A distance wheel trails behind our pipe tool on a swinging arm. Design what carries the arm's hinge on the tail plate.

The plate is 82 mm across, and its rear face is flat but for a bevel 5 mm wide at the rim. The hinge is a 5 mm pin, 33 mm from the tool's axis and 12 mm behind the plate, lying tangentially. Two M3 screws come through the plate from the front, 29 mm from the axis and 4 mm to either side, and stand 4 mm out. The arm is 20 mm wide and its boss has a 7 mm radius. Its heel needs a flat stop 8 mm from the pin's axis, on the plate's side. The spring's foot needs an edge in that same plane, 11 mm inboard of the pin. The wheel, 62 mm from the hinge, presses with up to 8 N. Stay inside the plate's rim. Seawater; ten a year.

With the stop 8 mm from the pin and the plate 12 mm away, the base comes out 4 mm thick, and its rear face is the stop. No separate stop screws are needed. The base runs from 11 mm inboard of the pin to 5 mm outboard, so its inner edge carries the spring's foot.

Two lugs, 4 mm thick and rounded 5 mm about the pin, stand 20.2 mm apart and leave the arm 0.1 mm a side. Their outer edge is 38 mm out from the tool's axis, and its far corners, 14.1 mm to either side, are 40.5 mm from that axis: 0.5 mm inside the plate's 41. The wheel's 8 N is small for this section; the lugs are sized for handling and for a fair bearing length.

It is milled from solid 316. Side view and pin bore are cut in one set-up, so both lugs line up. The M3 threads go right through the base and use all 4 mm of screw.

The model, in OpenSCAD:

```openscad
// Bracket. The origin is on the hinge pin's axis, midway between the lugs.
//
// x points backward, away from the plate, whose rear face is at x = -12; y outward, z along the hinge pin.

$fn = 96;

HINGE_R = 33;
HINGE_H = 12;
HINGE_PIN = 5;
LUG_T = 4;
LUG_R = 5;
BASE_T = 4;
BASE_IN = 11;
BASE_OUT = LUG_R;
BASE_SCREW = 4;
ARM_W = 20;
BRACKET_W = ARM_W + 0.2 + 2 * LUG_T;
BASE_SCREWS = [for (side = [-1, 1]) [HINGE_R - BASE_SCREW, side * BASE_SCREW]];
eps = 0.01;

module lug_outline() {
    circle(LUG_R);
    translate([-HINGE_H, -LUG_R]) square([HINGE_H, 2 * LUG_R]);
}

module bracket() {
    difference() {
        union() {
            difference() {
                linear_extrude(BRACKET_W, center = true) lug_outline();
                cube([2 * HINGE_H + 2 * eps, 2 * HINGE_H, BRACKET_W - 2 * LUG_T], center = true);
            }
            translate([-HINGE_H, -BASE_IN, -BRACKET_W / 2])
                cube([BASE_T, BASE_IN + BASE_OUT, BRACKET_W]);
        }
        cylinder(h = BRACKET_W + 2 * eps, d = HINGE_PIN, center = true);
        for (p = BASE_SCREWS)
            translate([-HINGE_H - eps, p[0] - HINGE_R, p[1]])
                rotate([0, 90, 0])
                    cylinder(h = BASE_T + 2 * eps, d = 3);  // M3
    }
}

bracket();
```
